A knock-down display figure stands on two legs that its owner plugs in by hand. You have the pole inside each leg; we need 40,000 a year.

Heights are from the floor. The lower end enters a steel socket of 10.2 mm bore that ends 35 mm up, and should stop 1 mm above the floor. The upper end enters a moulded seat for a 10 mm round, from 509 mm to its blind end at 537 mm. A bought spring button with a 4 mm head locks each end. It sits inside the pole and comes out toward the back, at 14 mm and at 524 mm. A soft sleeve is pushed on between the joints.

At worst the pole carries 1.4 N m of bending, forward, and about 14 N down. Keep each one under 75 g, since the carton's weight is tight. Dry rooms, with a year's storage between uses.

The buttons need a hollow pole and the seats a 10 mm outside, so this is steel tube, sawn to 536 mm. What remains to choose is the wall.

At 0.4 mm the pole weighs 12.1 mm² x 536 mm x 7.85 g/cm³ = 51 g. A 1 mm wall would weigh 119 g and break the limit.

The weakest section is at a button hole, where about 18 mm³ of section modulus is left. There 1.4 N m gives some 80 MPa against a yield of 235 MPa.

Each hole is 4.2 mm, which lets the 4 mm head move freely, and goes through the rear wall only, so the front wall stays whole. Both holes lie 13 mm from their ends. The pole can therefore go in either way up, and one drilling stop serves both ends. Paint keeps off rust in storage.

The model, in CadQuery:

```python
"""Leg pole. Its lower end lies on z = 0, which is 1 mm above the floor; +y points to the back."""

import cadquery as cq

POLE_D, POLE_WALL = 10, 0.4
POLE_FOOT_Z = 1
BUTTON_Z = 14
BUTTON_HOLE = 4.2
PLATE = 2  # closes the upper seat over the pole's end
HIP_Z = 509
HIP_H = 30
LEG_L = HIP_Z + HIP_H - PLATE - POLE_FOOT_Z
HIP_BUTTON_Z = LEG_L + 2 * POLE_FOOT_Z - BUTTON_Z  # both ends of a leg pole are alike

tube = cq.Workplane("XY").circle(POLE_D / 2).circle(POLE_D / 2 - POLE_WALL).extrude(LEG_L)

# button holes, through the back wall only
holes = (
    cq.Workplane("XZ")
    .pushPoints([(0, z - POLE_FOOT_Z) for z in (BUTTON_Z, HIP_BUTTON_Z)])
    .circle(BUTTON_HOLE / 2)
    .extrude(-POLE_D)
)

result = tube.cut(holes)
```
